- The soil-pushing face of a remote-controlled tracked mower. It must clear a way for tracks 1,350 mm wide overall; the trailer allows 1,550 mm.
- Datum: the pivot axis, 280 mm above ground. The blade swings 18° up and 36° down from its middle position.
- In that position its lower edge is 361 mm ahead of the axis and 148 mm below it.
- Two arms, 10 mm thick, meet its back 378 mm to each side of the middle; two ribs meet it 16.5 mm to each side. From each arm a level gusset, 5 mm thick, runs 235 mm outward and is welded to the blade's back, 38 mm above the axis.
- The tracks' fronts reach 170 mm from the axis.
- Load: 3.7 kN backward on the edge, in the worst case at a corner.
- Stones, wet soil; 300 a year, no money for a press die.

A corner hit is the case to beat: 3.7 kN acts 317 mm outside the arm, or 1,170 N·m. A flat 8 mm sheet of the same height would see about 240 MPa, two thirds of S355's yield. Bent to a hollow, the same sheet is about 140 mm deep and has some 58,000 mm³, which brings bending to about 20 MPa even without the gussets; twist remains to be tested.

So the blade is one sheet of 8 mm S355, laser-cut and folded on a press brake. Four bends of 21° make five facets of 107 mm. They come close to a curve, roll the soil forward and need no special die. The inner bend radius is 16 mm, twice the thickness.

At 1,400 mm it covers each track by 25 mm, and it stands 464 mm high. Arms and ribs are cut to the same facets and welded to its back. The edge is the bare sheet: simple, but it wears with the blade.

The corners set the thickness. With the edge on the ground, 24° down, the lowest facet stands at 67° and takes 3.4 kN square to its face. Across a 45° line near the corner a 5 mm sheet would see 3 × 3,400 / 5² = 408 MPa; S355 yields at 355 MPa, and the corner would stay bent. At 8 mm it sees 3 × 3,400 / 8² = 159 MPa, for some 17 kg more. The extra 3 mm lie in front, so arms, ribs and gussets fit either sheet.

The part in build123d (millimetres):

```python
"""Dozer blade in its middle position. x forward, z up; the origin is on the ground, 640 behind the pivot axis and 280 below it."""

import math
from build123d import *

SHEET = 8  # at 5 a hit would bend the lower corners
BLADE_W, BLADE_TOP, FACET, FACET_LEAN, FACET_STEP = 1400, (960, 596), 107, 37, 21


def heading(a, b):
    return math.degrees(math.atan2(b[1] - a[1], b[0] - a[0]))


def ahead(point, angle, length):
    return (point[0] + length * math.cos(math.radians(angle)), point[1] + length * math.sin(math.radians(angle)))


FACET_WAYS = [-90 - FACET_LEAN + k * FACET_STEP for k in range(5)]
BLADE_BACK = [BLADE_TOP]
for way in FACET_WAYS:
    BLADE_BACK.append(ahead(BLADE_BACK[-1], way, FACET))


def outline(*corners, mode=Mode.ADD):
    """Adds a polygon to the open sketch; a third number rounds that corner."""
    face = Face(Wire.make_polygon([c[:2] for c in corners]))
    for u, v, *radius in corners:
        if radius and radius[0]:
            face = face.fillet_2d(radius[0], [face.vertices().sort_by_distance((u, v, 0))[0]])
    add(face, mode=mode)


def folded(t, *path, radius=None):
    """Adds the section of sheet folded along path, the metal to the left; the inner radius is t unless given."""
    r = radius or t
    ways = [heading(a, b) for a, b in zip(path, path[1:])]
    near, far = [], []
    for point, before, after in zip(path, [ways[0], *ways], [*ways, ways[-1]]):
        turn = (after - before + 180) % 360 - 180
        radii = (0, 0) if abs(turn) < 1e-6 else (r + t, r) if turn > 0 else (r, r + t)
        near.append((*point, radii[0]))
        far.append((*ahead(point, before + turn / 2 + 90, t / math.cos(math.radians(turn / 2))), radii[1]))
    outline(*near, *far[::-1])


with BuildPart() as blade:
    with BuildSketch(Plane.XZ):
        folded(SHEET, *BLADE_BACK, radius=2 * SHEET)
    extrude(amount=BLADE_W / 2, both=True)

result = blade.part
```
